A 52 kg spraying aircraft has a frame of two 2 mm plates, 40 mm apart. Design the member that ties them along each flank, between two arm castings. In plan from the frame's centre (x to the nose, y outboard, mm), the castings' faces run from (-129.5, 118.2) to (-152.7, 143.1) and from (130.5, 134.2) to (153.7, 159.1). The frame's waist line runs from (-106, 126) to (97, 136); stay flush with it. A bulkhead at x = -6 to 0 ends at y = 118.8 and is sealed against your inner face.

Both plates have 4.5 mm holes at (-112, 121), (-125, 126), (111, 130) and (122, 134), and 5 mm dowels at (-134, 130.5) and (130, 142). An arm lifting 200 N puts that shear on the member, and 200 / 42 x 264 = 1,260 N lengthwise between the plates. Spray reaches it. We need 240 a year.

The member is a shear web between two plates, so it needs depth and firm ends more than mass. I mill it from 6061: 240 a year don't need a die, and threads and dowel bores go straight into the metal.

It is 40 mm high. The bulkhead and the waist line leave 12 mm of thickness. Four pockets, 10 mm deep from outside, leave a 2 mm web, 3.5 mm flanges and two crossed 3 mm ribs that stiffen the web. The web sees 200 / (2 x 33) = 3 MPa.

The ends flare out along the castings and stay solid, since all threads and dowels sit there. They stop 0.3 mm short of the cast faces, so that the dowels alone set the position. M4 threads go 9 mm deep from above and below. The dowel bores are 4.98 mm, a press fit, and run right through, so both plates can be reamed in line with the beam. Against the spray the beam is anodised before that reaming, and the dowels go in wet with jointing compound, which seals the bare bores.

The model, in build123d:

```python
"""Side beam. The origin is the waist line's tail end, (-106, 126) in the frame, at half the beam's height; x runs along the outer face to the nose, y outboard, z up."""

import math
from build123d import *

PITCH = {3: 0.5, 4: 0.7, 5: 0.8, 6: 1.0}
RUN_OUT = 3  # pitches of drilled hole under a blind thread
POINT = 140  # drill point
DOWN = (0, 0, -1)
BOTH = (-1, 1)
ARM_ANGLE = 47
NOSE_ROOT, TAIL_ROOT = (172, 142), (-171, 126)
FRAME_H = 40
ROOT_W = 50
ROOT_IN = -34
DOWEL_D = 5
WAIST = [(-106, 126), (97, 136)]  # the straight part of a side beam's outer face
BEAM_T, BEAM_FLANGE, BEAM_POCKET, BEAM_RIB, BEAM_CROSS = 12, 3.5, 10, 3, 108
BEAM_HOLES = [(-112, 121), (-125, 126), (111, 130), (122, 134)]
BEAM_THREAD = 9
BEAM_DOWELS = [(-134, 130.5), (130, 142)]  # they lead the frame's twist from the plates into the beams
BEAM_GAP = 0.3  # between a dowelled beam's ends and the cast roots
CORNER_R = 3.2  # inside corners left by a 6 mm cutter


def outline(points, plane=Plane.XY):
    """A flat face through corners (x, y) or (x, y, radius)."""
    flat, ends = [Vector(p[0], p[1]) for p in points], []
    for k, p in enumerate(points):
        here = flat[k]
        if len(p) < 3 or not p[2]:
            ends.append((here, None, here))
            continue
        a, b = (flat[k - 1] - here).normalized(), (flat[(k + 1) % len(flat)] - here).normalized()
        half = math.acos(a.dot(b)) / 2
        ends.append((here + a * (p[2] / math.tan(half)), here + (a + b).normalized() * (p[2] / math.sin(half) - p[2]), here + b * (p[2] / math.tan(half))))
    edges = []
    for k, (start, middle, end) in enumerate(ends):
        if middle is not None:
            edges.append(Edge.make_three_point_arc(start, middle, end))
        if (ends[(k + 1) % len(ends)][0] - end).length > 1e-6:
            edges.append(Edge.make_line(end, ends[(k + 1) % len(ends)][0]))
    face = Face(Wire(edges))
    return plane * (face if face.normal_at().Z > 0 else -face)


def slab(points, low, high, plane=Plane.XY, mode=Mode.ADD, draft=0):
    """Extrudes an outline between two heights over a plane."""
    extrude(outline(points, plane.offset(low)), amount=high - low, dir=plane.z_dir, taper=draft, mode=mode)


def drilled(d, spots, along, depth, blind=False):
    tip = depth + blind * d / 2 / math.tan(math.radians(POINT / 2))
    hole = Solid.revolve(outline([(0, 0), (d / 2, 0), (d / 2, depth), (0, tip)], Plane.XZ), 360, Axis.Z) if blind else Solid.make_cylinder(d / 2, depth)
    add([Plane(spot, z_dir=along) * hole for spot in spots], mode=Mode.SUBTRACT)


def tapped(d, spots, along, depth):
    """A blind thread, with the tap drill's run-out under it."""
    drilled(d, spots, along, depth)
    drilled(d - PITCH[d], spots, along, depth + RUN_OUT * PITCH[d], blind=True)


def at_z(spots, z):
    return [(p[0], p[1], z) for p in spots]


def spun(point, angle):
    c, s = math.cos(math.radians(angle)), math.sin(math.radians(angle))
    return point[0] * c - point[1] * s, point[0] * s + point[1] * c


def on_root(root, s, t):
    """Plan position of a point on an arm of the far side."""
    along, across = spun((s, t), ARM_ANGLE)
    return root[0] + math.copysign(1, root[0]) * along, root[1] + across


BEAM_ANGLE = math.degrees(math.atan2(WAIST[1][1] - WAIST[0][1], WAIST[1][0] - WAIST[0][0]))
BEAM_L = math.dist(*WAIST)


def to_beam(point):
    return spun((point[0] - WAIST[0][0], point[1] - WAIST[0][1]), -BEAM_ANGLE)


def beam_pockets():
    """The four pockets that leave two crossed ribs in a side beam, in x and z."""
    middle, high, run = BEAM_L / 2, FRAME_H / 2 - BEAM_FLANGE, BEAM_CROSS / 2
    slope = high / run
    dz = BEAM_RIB / 2 * math.hypot(1, slope)
    dx = dz / slope
    ends = [[(middle + i * dx, 0, 1.6), (middle + i * (run + dx), high, CORNER_R), (middle + i * (middle - 4), high, CORNER_R), (middle + i * (middle - 4), -high, CORNER_R), (middle + i * (run + dx), -high, CORNER_R)] for i in BOTH]
    return ends + [[(middle, i * dz, CORNER_R), (middle + run - dx, i * high, 1.6), (middle - run + dx, i * high, 1.6)] for i in BOTH]


tail, nose = (lambda s, t=BEAM_GAP: to_beam(on_root(TAIL_ROOT, s, ROOT_W / 2 + t))), (lambda s, t=BEAM_GAP: to_beam(on_root(NOSE_ROOT, s, ROOT_W / 2 + t)))
with BuildPart() as beam:
    slab([tail(-2.5), tail(-2.5, 1.2), (0, 0, 10), (BEAM_L, 0, 10), nose(-2.5, 1.2), nose(-2.5), nose(ROOT_IN), (nose(ROOT_IN)[0] - 14, -BEAM_T), (tail(ROOT_IN)[0] + 6, -BEAM_T), tail(ROOT_IN)], -FRAME_H / 2, FRAME_H / 2)
    for pocket in beam_pockets():
        slab(pocket, -1, BEAM_POCKET, Plane.XZ, Mode.SUBTRACT)
    for side in BOTH:
        tapped(4, at_z(map(to_beam, BEAM_HOLES), side * FRAME_H / 2), (0, 0, -side), BEAM_THREAD)
    drilled(DOWEL_D - 0.02, at_z(map(to_beam, BEAM_DOWELS), FRAME_H / 2), DOWN, FRAME_H)

result = beam.part
```
